This is the closing member of a 1 inch valve: a ball that floats between two PTFE seats and turns 90°. Datum: its centre.
- The seats are cut to a 41 mm sphere and touch it between 26.4 and 33.2 mm diameter about the pipe axis.
- Open, it gives a clear 25 mm passage.
- The stem turns it through a tang 6 mm thick and 22 mm wide. The tang's end is 15 mm from the centre, and a collar starts at 20.7 mm.
- Shut, 63 bar pushes it along the pipe with 4.5 kN. It must be free to move onto the downstream seat.
- Open, liquid trapped round it in the body must be able to escape as it warms.
- A jam can put 43 Nm on it from the motor, 64 Nm by hand.
- Water, sometimes salty; -10 to 110 °C.
- Yearly need: 4,000.

Salt water and a sliding seal ask for 316 with a polished surface. The ball is turned and bored 25 mm, then slotted and drilled.

The slot for the tang lies square to the bore and is open at both ends. When the valve is shut it points along the pipe, so the ball can slide on the tang toward the downstream seat. It is 6.05 mm wide, 0.05 mm more than the tang.

Its floor is 14.6 mm from the centre. That leaves 0.4 mm under the tang and 2.1 mm of metal over the bore. It also leaves 1.4 mm of the seat's contact band; a floor at 13.2 mm would cut right across the band and leak.

Where bore and sphere meet there would be a sharp edge that scrapes the PTFE. Flats at 15.8 mm from the centre remove it and leave a blunt corner. The slot's two side edges also cross the seats' contact bands each time the ball turns. Left sharp, at about 81°, they would scrape the PTFE too, so they are rounded to 0.3 mm where they meet the sphere.

A 3 mm hole from slot to bore relieves the liquid trapped in the body.

The part in FreeCAD (millimetres):

```python
"""Ball. Its bore is z; the slot looks along +y."""

import FreeCAD as App
import Part
from FreeCAD import Vector

PLAY = 0.05
BORE = 25
BALL_D, BALL_X, SLOT_Z, VENT_D = 41, 15.8, 14.6, 3
TANG_W = 6
SLOT_W = TANG_W + PLAY
SLOT_ROUND = 0.3

ball = Part.makeSphere(BALL_D / 2)
side = BALL_D + 2
ball = ball.common(Part.makeBox(side, side, 2 * BALL_X, Vector(-side / 2, -side / 2, -BALL_X)))

bore = Part.makeCylinder(BORE / 2, 2 * BALL_X, Vector(0, 0, -BALL_X))
slot = Part.makeBox(BALL_D, 10, SLOT_W, Vector(-BALL_D / 2, SLOT_Z, -SLOT_W / 2))
# vents the body's cavity into the bore
vent = Part.makeCylinder(VENT_D / 2, 10, Vector(0, SLOT_Z - 5, 0), Vector(0, 1, 0))

ball = ball.cut(bore).cut(slot).cut(vent).removeSplitter()
# the slot's side edges cross the seats, so they are rounded where they meet the sphere
rims = [e for e in ball.Edges
        if abs(abs(e.CenterOfMass.z) - SLOT_W / 2) < 0.001 and e.CenterOfMass.y > SLOT_Z + 0.1]
result = ball.makeFillet(SLOT_ROUND, rims)
Part.show(result)
```
